We need the plate that holds a small humanoid's torso together. Two of them, 16 mm apart, clamp everything between. Datum: centre line and shoulder axis, y up, in mm.

- Hip servos: M1.6 threads at (±10.3, −26) and (±15.7, −26); locating pips, 1.2 across and 0.5 high, at the same x and y −29.2.
- Shoulder deck: M1.6 threads at (±3.2, −9.7).
- Neck: bosses for 1.7 mm tapping screws at (±2.8, −0.3).
- Outside, the front plate carries the circuit board at (±9.4, −22) and (2.8, 3.6), and the chest cover at (±8.7, −7.7). The rear one carries the back cover at (0, 3.6) and (0, −34).

A battery lies against the rear plate, so nothing may stand proud there. Keep out of a 5 mm radius round (±13, −36.5), where the legs turn. Room: 44 wide, y from −39 to 9. Each hip servo stalls at 0.12 N m. 4,000 a year.

Front and rear differ only in what hangs outside, so I put all the threads in one plate, mirrored about the centre line, and use it on both sides.

It is 5052-H32 sheet, laser-cut, then drilled, countersunk and tapped in a jig; 4,000 a year doesn't pay for a die. The sheet is 1.6 mm thick, which gives an M1.6 thread one diameter of length. It also leaves 0.65 mm under a 3.7 mm countersink, so the heads lie flush beneath the battery.

The pips enter 1.25 mm holes and set the servos square. Stall torque over their 5.4 mm spacing is 22 N, shared by two plates.

The outline is a 38 mm bar across the hips, a 23 mm wide body up to the neck and a 6 mm tab down to the lowest screw. The bar's lower edge is at y −31.1, which clears the turning legs by 0.4 mm.

The model, in CadQuery:

```python
"""Frame plate. Two of these sandwich the hip servos, the shoulder deck and the neck, with their countersinks outward"""

import cadquery as cq

THREAD = 1.6
CLEAR = 1.8
SINK_D = 3.7
PIP_D = 1.2
PIP_PLAY = 0.05
PIP_HOLE = PIP_D + PIP_PLAY
TAIL = 13
FACE_X, FACE_Y, PIP_X = 10.5, 2.7, 7.3  # two threads and two pips on the top and the bottom face
FACE_PIPS = [(PIP_X, FACE_Y), (PIP_X, -FACE_Y)]
FACE_HOLES = [(FACE_X, FACE_Y), (FACE_X, -FACE_Y)]
SHEET = 1
YOKE_W = 10
REACH = 7.5
PLATE_X = YOKE_W / 2 + 0.4  # plates on a servo's face begin outside the yoke's cheek
CORNER_R = 1.5
LEG_X, SHANK = 13, 23
LINK = TAIL + SHEET + REACH  # servo, saddle and yoke: upper arm and thigh
ANKLE_ROLL_Y = 10
ANKLE_PITCH_Y = ANKLE_ROLL_Y + 2 * REACH
KNEE_Y = ANKLE_PITCH_Y + SHANK
HIP_PITCH_Y = KNEE_Y + LINK
HIP_ROLL_Y = HIP_PITCH_Y + 2 * REACH
SHOULDER_Y = 121
HIP_Y = HIP_ROLL_Y - SHOULDER_Y
FRAME = 1.6  # the sheet of plates and deck, and the deck's bend radius
PLATE_HALF, PLATE_TOP, BAR_HALF, BAR_L, TAB_HALF = 11.5, 6.3, 19, 8.4, 3
HIP_SCREWS, HIP_PIPS = ([(s * (LEG_X - y), HIP_Y + x) for x, y in spots for s in (1, -1)] for spots in (FACE_HOLES, FACE_PIPS))
DECK_SCREWS = [(3.2, -9.7), (-3.2, -9.7)]
NECK_SCREWS = [(2.8, -0.3), (-2.8, -0.3)]
BOARD_SCREWS = [(9.4, -22), (-9.4, -22), (2.8, 3.6)]
CHEST_SCREWS = [(8.7, -7.7), (-8.7, -7.7)]
BACK_SCREWS = [(0, 3.6), (0, -34)]
PLATE_TAPS = sorted({(s * x, y) for x, y in BOARD_SCREWS + CHEST_SCREWS + BACK_SCREWS for s in (1, -1)})  # one plate serves front and back
PLATE_HOLES = HIP_SCREWS + DECK_SCREWS + NECK_SCREWS

bar_y, tab_y = HIP_Y + PLATE_X + BAR_L / 2, BACK_SCREWS[1][1] - TAB_HALF
plate = (
    cq.Workplane("XY")
    .moveTo(0, bar_y)
    .rect(2 * BAR_HALF, BAR_L)
    .extrude(FRAME)
    .moveTo(0, (bar_y + PLATE_TOP) / 2)
    .rect(2 * PLATE_HALF, PLATE_TOP - bar_y)
    .extrude(FRAME)
    .moveTo(0, (bar_y + tab_y) / 2)
    .rect(2 * TAB_HALF, bar_y - tab_y)
    .extrude(FRAME)
    .edges("|Z")
    .fillet(CORNER_R)
)
plate = (
    plate.faces(">Z")
    .workplane(origin=(0, 0, FRAME))
    .pushPoints(HIP_PIPS)
    .hole(PIP_HOLE)
    .pushPoints(PLATE_TAPS)
    .hole(THREAD)
    .pushPoints(PLATE_HOLES)
    .cskHole(CLEAR, SINK_D, 90)
)

result = plate
```
